Joins a gearmotor to a robot's wheel and carries the wheel; 120 a year. Distances run outward from the gearbox face, mm.
- Motor: its boss ends at 6. The 8 mm shaft ends at 24, with a 3 mm key from 10 to 22 whose top is 5.2 from the axis. The shaft may carry torque only.
- Two bearings, 15 × 24 × 5, at 11–16 and 35–40, with a spacer between. Their outer rings (bore 18) are fixed; the hub must be held both ways by the inner ones.
- Wheel: a 24 mm hexagon socket from 60 to 70, then a 5 mm web with a 12.5 hole. An M8 cap screws in from outside and clamps the web; its stud reaches in to 61.
- Loads: 3.3 N m; 52.5 N up at 61, from the ground; 36 N sideways at the tyre's 85 mm radius.

Because the wheel wants a 24 mm hexagon, the hub starts as hexagon bar and that end needs no milling. Aluminium is enough: at the outer bearing the bending is 52.5 × 23.5 + 36 × 85 = 4.3 N m, which gives 13 MPa in a solid 15 mm section.

The bearing seat is 15.01 mm for a light press. A 17.5 mm shoulder at 40 touches only the inner ring, and a snap-ring groove at the other end closes the stack.

The bore is 8.05 mm, so the motor shaft floats and only turns the hub. At 3.3 N m the key presses on its slot with about 68 MPa. The bore is blind, so the keyway is broached into a 4 mm cross hole that lets the tool run out.

The 12 mm spigot stops 0.5 mm short of the web's outer face. The cap therefore clamps the wheel, not the hub.

CAD program (CadQuery, mm):

```python
"""Hub."""

import math

import cadquery as cq

SHEET = 2  # thickness of the robot's walls; the end walls lap the side walls outside, and the gearbox face lies against a side wall's inside
TRACK = 304
HEX_AF = 24
HEX_L = 10
HEX_Z = 9
CAP_Z = 14
CAP_THREAD = 8
CHASSIS_W = 190
WEB_X = CHASSIS_W / 2 - SHEET  # outer face of a side wall
SHAFT_D = 8
KEY_W = 3
KEYWAY_TOP = 5.4
MOTOR_X = WEB_X - SHEET
WHEEL_OUT = TRACK / 2 - MOTOR_X
BEARING_BORE = 15
BEARING_W = 5
BEARING_Z = (11, 35)
HUB_SEAT = BEARING_BORE + 0.01
SEAT_END = BEARING_Z[1] + BEARING_W
HUB_GROOVE_D = 14.4
HUB_RING_T = 1.2
GROOVE_PLAY = 0.1
HUB_START, HUB_D, HUB_SPIGOT_D, HUB_BORE_L = 8, 17.5, 12, 19
HUB_BORE = SHAFT_D + 0.05
HUB_HEX_Z = WHEEL_OUT + HEX_Z
HUB_END = WHEEL_OUT + CAP_Z - 0.5
HUB_THREAD_L, CHIP_HOLE_D, CHIP_HOLE_Z = 16, 4, 24


hexagon = (
    cq.Workplane("XY", origin=(0, 0, HUB_HEX_Z))
    .polygon(6, HEX_AF / math.cos(math.pi / 6))
    .extrude(-HEX_L)
)
lead_in = (  # lead-in on the hexagon's corners
    cq.Workplane("XZ")
    .polyline([(HEX_AF / 2, HUB_HEX_Z), (HEX_AF / 2 + 3, HUB_HEX_Z - 3), (HEX_AF / 2 + 3, HUB_HEX_Z)])
    .close()
    .revolve(360, (0, 0), (0, 1))
)
body = (
    cq.Workplane("XZ")
    .polyline([
        (0, HUB_START), (HUB_SEAT / 2 - 0.5, HUB_START), (HUB_SEAT / 2, HUB_START + 0.5), (HUB_SEAT / 2, SEAT_END), (HUB_D / 2, SEAT_END),
        (HUB_D / 2, HUB_HEX_Z - 1), (HUB_SPIGOT_D / 2, HUB_HEX_Z - 1), (HUB_SPIGOT_D / 2, HUB_END - 0.5), (HUB_SPIGOT_D / 2 - 0.5, HUB_END), (0, HUB_END),
    ])
    .close()
    .revolve(360, (0, 0), (0, 1))
)
groove = (  # groove for the snap ring
    cq.Workplane("XY", origin=(0, 0, BEARING_Z[0]))
    .circle(HUB_D / 2)
    .circle(HUB_GROOVE_D / 2)
    .extrude(-HUB_RING_T - GROOVE_PLAY)
)
chip_hole = (  # the broach runs out into this hole
    cq.Workplane("YZ")
    .center(0, CHIP_HOLE_Z)
    .circle(CHIP_HOLE_D / 2)
    .extrude(HUB_D)
)
keyway = cq.Workplane("XY", origin=(0, 0, HUB_START)).box(
    KEYWAY_TOP, KEY_W, CHIP_HOLE_Z - HUB_START, centered=(False, True, False)
)

hub = (
    hexagon.cut(lead_in)
    .union(body)
    .faces("<Z").workplane()
    .cskHole(HUB_BORE, SHAFT_D + 0.8, 90, HUB_BORE_L)
    .faces(">Z").workplane()
    .hole(CAP_THREAD, HUB_THREAD_L)
    .cut(groove)
    .cut(chip_hole)
    .cut(keyway)
)

result = hub
```
